The inside knob of a door lock is a hollow ball, and this part closes its front and carries the turn button. Measured from the front end of the knob's sleeve (a ring 19 to 22 mm across), the ball's opening is 36.6 mm in diameter, with a 0.6 mm lip that runs straight from 0 to 1 mm and rounds over at 2.5 mm. The button has a 12 mm stem and a 16.6 mm collar that starts at 0.6 mm. An E-clip, 18.5 mm across and 1.1 mm thick, sits just behind 0 and must slide on from the side before the part goes into the ball. Afterwards the back can be reached only through the ball's 22 mm neck. People pull on the button with up to 200 N, and handle and clean the visible face daily. 300,000 are needed a year.

The face is touched daily, so I use 0.5 mm 304 stainless, drawn, pierced and polished. The floor is dished about 3 mm below the rim. It rests on the sleeve's end, and the button's collar sits down inside the dish. The 12.2 mm hole gives the stem 0.1 mm of play all round.

The rim is 36.68 mm across, a light press in the 36.6 mm opening. That centres the cap, but friction alone can't be trusted with 200 N. So the rim is trimmed to four tabs, 5 mm wide and 2 mm long, which are splayed 60 degrees behind the lip by a punch through the neck. I estimate that they hold about 270 N, still to be tested.

Between the tabs the rim ends level with the floor's underside. That leaves a gap of over 21 mm, through which the 18.5 mm clip slides on.

The part in FreeCAD (millimetres):

```python
"""Inside cap. Its floor rests on the sleeve, and is level with its rim, so that the button's clip goes in from the side, between two tabs.

The sleeve's front end is at z = 55 (FRONT) here, and Z points out of the knob's front."""

from math import cos, radians, sin, tan
import FreeCAD as App
import Part
from FreeCAD import Vector

PLAY = 0.1
CAP_T = 0.5
BALL_R = 24.2
SEAM_R = 18.3
CAP_Z = 59.2
CAP_EDGE_Z = 58.2
CAP_EDGE = 1.2
CAP_GRIP, DISH_R = 0.04, (11.5, 14.5)  # the inside cap is centred in the lip, and dished
CAP_TAB_L, CAP_TAB_W, CAP_SPLAY = 2, 5, 60  # its four tabs, splayed behind the lip through the shell's neck
FRONT = 55
STEM_R = 6


def wall(corners, thickness):
    """The section of sheet that lies to the left of a line through corners (x, z), rounded at (x, z, radius)."""
    points = [Vector(corner[0], 0, corner[1]) for corner in corners]
    ways = [(b - a).normalize() for a, b in zip(points, points[1:])]
    lefts = [Vector(-way.z, 0, way.x) for way in ways]

    # each bend is its start, middle and end, with the directions to the left there
    bends = []
    for i, (x, z, radius) in enumerate(corners[1:-1]):
        corner = Vector(x, 0, z)
        half = ways[i].getAngle(ways[i + 1]) / 2
        turn = 1 if ways[i].cross(ways[i + 1]).y < 0 else -1
        middle = (lefts[i] + lefts[i + 1]).normalize()
        bends.append([
            (corner - ways[i] * (radius * tan(half)), lefts[i]),
            (corner + middle * (turn * radius * (1 / cos(half) - 1)), middle),
            (corner + ways[i + 1] * (radius * tan(half)), lefts[i + 1]),
        ])

    section = []
    at = points[0]
    for bend in bends:
        start, middle, end = [p for p, left in bend]
        section += [Part.LineSegment(at, start), Part.Arc(start, middle, end)]
        at = end
    section.append(Part.LineSegment(at, points[-1]))

    last = points[-1] + lefts[-1] * thickness
    section.append(Part.LineSegment(points[-1], last))
    at = last
    for bend in reversed(bends):
        start, middle, end = [p + left * thickness for p, left in reversed(bend)]
        section += [Part.LineSegment(at, start), Part.Arc(start, middle, end)]
        at = end
    first = points[0] + lefts[0] * thickness
    section += [Part.LineSegment(at, first), Part.LineSegment(first, points[0])]
    return Part.Face(Part.Wire([piece.toShape() for piece in section]))


GRIP_R = SEAM_R + CAP_GRIP
DISH = [(GRIP_R, CAP_EDGE_Z, CAP_EDGE), (DISH_R[1], CAP_Z - CAP_T, 1.5), (DISH_R[0], FRONT + CAP_T, 1), (0, FRONT + CAP_T)]
STEM_HOLE = 2 * (STEM_R + PLAY)

lean = radians(CAP_SPLAY)
knee = FRONT - CAP_T * tan(lean / 2)
tab = [(GRIP_R + CAP_TAB_L * sin(lean), knee - CAP_TAB_L * cos(lean)), (GRIP_R, knee, CAP_T)]

# the section starts between two tabs, so that the seam doesn't split a tab
section = wall(tab + DISH, CAP_T).rotated(Vector(0, 0, 0), Vector(0, 0, 1), 45)
cap = section.revolve(Vector(0, 0, 0), Vector(0, 0, 1), 360)

# the rim is trimmed between the tabs
sides = (CAP_TAB_W / 2, -CAP_TAB_W / 2 - BALL_R)
trim = [
    Part.makeBox(BALL_R, BALL_R, 2 * CAP_TAB_L, Vector(x, y, FRONT - 2 * CAP_TAB_L))
    for x in sides
    for y in sides
]
stem_hole = Part.makeCylinder(STEM_HOLE / 2, 2 * CAP_Z)

result = cap.cut(trim).cut(stem_hole).removeSplitter()
Part.show(result)
```
